- Lets a finger work a switch inside a robot's hull from under the belly. It should be easy to see on a black underside.
- Heights are measured down from the switch's mounting face.
- Switch: lever 3 x 3 mm, hanging down 4 mm, travel 3 mm across the hull.
- Hull floor: upper face at 5.8, lower face at 7.1, with a slot 3.5 mm along the hull and 7.4 mm across it.
- Belly surface at 11.0. Other parts of the belly stand down to 11.9; nothing may hang lower.
- Switch posts leave 11.3 mm between them, across the hull.
- Battery door: its front edge, at 8.6 to 11.0, lies 1.8 mm behind the lever's centre and moves 2.6 mm forward to open. In that edge is a notch 4.6 mm wide, centred on the off position. The door must open only with the switch off.
- 100,000 a year, no tools or glue to fit it.

The floor and the switch already enclose the space, so the slider only has to be dropped in before the switch is screwed down. It needs no clip.

A cup 5.4 mm square takes the lever in a 3.1 mm pocket, 4.2 mm deep, with a bevelled mouth that finds the lever. Under it a flange, 5.7 x 7.6 mm and 1 mm thick, is too big for the slot and slides on the floor. At either end of the travel it reaches 5.3 mm from the middle, just inside the posts.

The stem is 3.2 x 3.8 mm and 6.1 mm long, which leaves enough below the belly for a fingertip. With the flange resting on the floor at 5.8 it ends at 11.9, 0.9 mm below the belly and level with the lowest parts round it. A stem sized from the flange's drawn place, 0.1 mm above the floor, would be 6.2 mm long and hang 0.1 mm lower than allowed. It also guards the door: off, it has 0.4 mm a side in the door's notch; on, it stands 0.2 mm in front of the solid edge. Red ABS shows up against the hull.

CAD program (CadQuery, mm):

```python
"""Slider. x runs along the hull, y across it, z up.

The origin is in the middle of the flange's underside, drawn 5.7 below the switch's mounting face, 0.1 clear of the floor.
POCKET_Z, SLIDER_TIP_Z, SLIDER_Z and SWITCH_Z are heights above the ground."""

from math import radians, tan
import cadquery as cq

DRAFT = 0.6
WALL = 1.3
POCKET_Z = 12.9
SLIDER_TIP_Z = 8.2  # 8.1 in use, when the flange rests on the floor
STEM = (3.2, 3.8)
SLIDER_Z = POCKET_Z + WALL + 0.1
SWITCH_Z = 20
LEVER = 3
LEVER_L = 4


def lean(length, draft=DRAFT):
    return length * tan(radians(draft))


def pad(x, y, z0, z1, draft=DRAFT):
    """A rectangular rib or pocket that narrows from z0 to z1."""
    less = 2 * lean(abs(z1 - z0), draft)
    return (
        cq.Workplane("XY", origin=(0, 0, z0))
        .rect(x, y)
        .workplane(offset=z1 - z0)
        .rect(x - less, y - less)
        .loft(ruled=True)
    )


cup = LEVER + 2.4
top = SWITCH_Z - SLIDER_Z - 0.2

stem = pad(*STEM, 0, SLIDER_TIP_Z - SLIDER_Z).faces("<Z").edges().chamfer(0.3)
flange = cq.Workplane("XY").rect(cup + 0.3, 7.6).extrude(1)
pocket = (
    cq.Workplane("XY", origin=(0, 0, top))
    .rect(LEVER + 0.1, LEVER + 0.1)
    .extrude(-(LEVER_L + 0.2))
)  # shut in on the lever by the hull

result = (
    stem.union(flange)
    .union(pad(cup, cup, 1, top))
    .cut(pocket)
    .cut(pad(LEVER + 0.6, LEVER + 0.6, top, top - 0.4, 45))
)
```
